- Job: an orange border round the front window of a mobile robot's base, finishing the step between the white skirt and the black panel behind it. Two pieces, left and right, meet at the middle.
- Datum: middle of the base, at floor level.
- Skirt: 1.5 mm sheet. Its outside is 465 mm wide, its front face lies 268 mm ahead, and its corners have a 55 mm radius.
- Window: 55 to 189 mm high. It wraps round both front corners and ends 178 mm ahead of the datum, with 20 mm corner radii.
- Panel: its face lies against the inside of the skirt and carries the border.
- Keep clear: a camera plate on the panel, 200 mm wide, from 80 to 170 mm high.
- Indoors; light knocks only. 200 pieces a year.

The border has to follow a window that turns a corner, yet it carries nothing. I cut it by laser from 2 mm acrylic, coloured through, and bend it hot over a form. Each piece is a flat C about 298 mm long with a single bend, 53.5 mm inside radius.

The strip is 5.7 mm wide and stays 0.3 mm inside the window's edge, so it drops in without trimming. Lying on the panel, it fills the skirt's 1.5 mm and stands 0.5 mm proud, which gives the joint a clean edge. Its inner edges lie at 61 and 183 mm, well clear of the camera plate.

The window is symmetrical about a height of 122 mm. One shape therefore serves both sides: the right piece is the left one turned upside down. They meet at the middle with a 0.2 mm gap. Adhesive on the panel holds them, so there are no holes.

CAD program (FreeCAD, mm):

```python
"""Light rim. The left half; the right half is the same, upside down."""

import FreeCAD as App
import Part
from FreeCAD import Vector

SEAM = 0.3  # gap to the window's edge
FAR = 600

BASE_W, BASE_L, BASE_R = 465, 536, 55
SKIRT_T = 1.5
WINDOW_Z, WINDOW_BACK, WINDOW_R = (55, 189), -178, 20  # the front window, which wraps round both corners
RIM_W = 6
RIM_T = 2
SKIRT_SEAM = 0.2


def base(inset=0):
    """The base's outline, drawn smaller all round by inset, as a tall block."""
    block = Part.makeBox(BASE_W - 2 * inset, BASE_L - 2 * inset, FAR, Vector(inset - BASE_W / 2, inset - BASE_L / 2, 0))
    upright = [e for e in block.Edges if e.BoundBox.ZLength > 1]
    return block.makeFillet(BASE_R - inset, upright)


low, high = WINDOW_Z


def window(start, inset=0):
    """The window, drawn smaller all round by inset, as a block along x from start."""
    back = WINDOW_BACK - inset
    block = Part.makeBox(FAR - start, back + FAR - inset, high - low - 2 * inset, Vector(start, inset - FAR, low + inset))
    corners = [e for e in block.Edges if e.BoundBox.XLength > 1 and abs(e.CenterOfMass.y - back) < 0.01]
    return block.makeFillet(WINDOW_R - inset, corners)


rim = base(SKIRT_T - RIM_T).cut(base(SKIRT_T))
rim = rim.common(window(SKIRT_SEAM / 2, SEAM))
rim = rim.cut(window(0, RIM_W))

result = rim.removeSplitter()
Part.show(result)
```
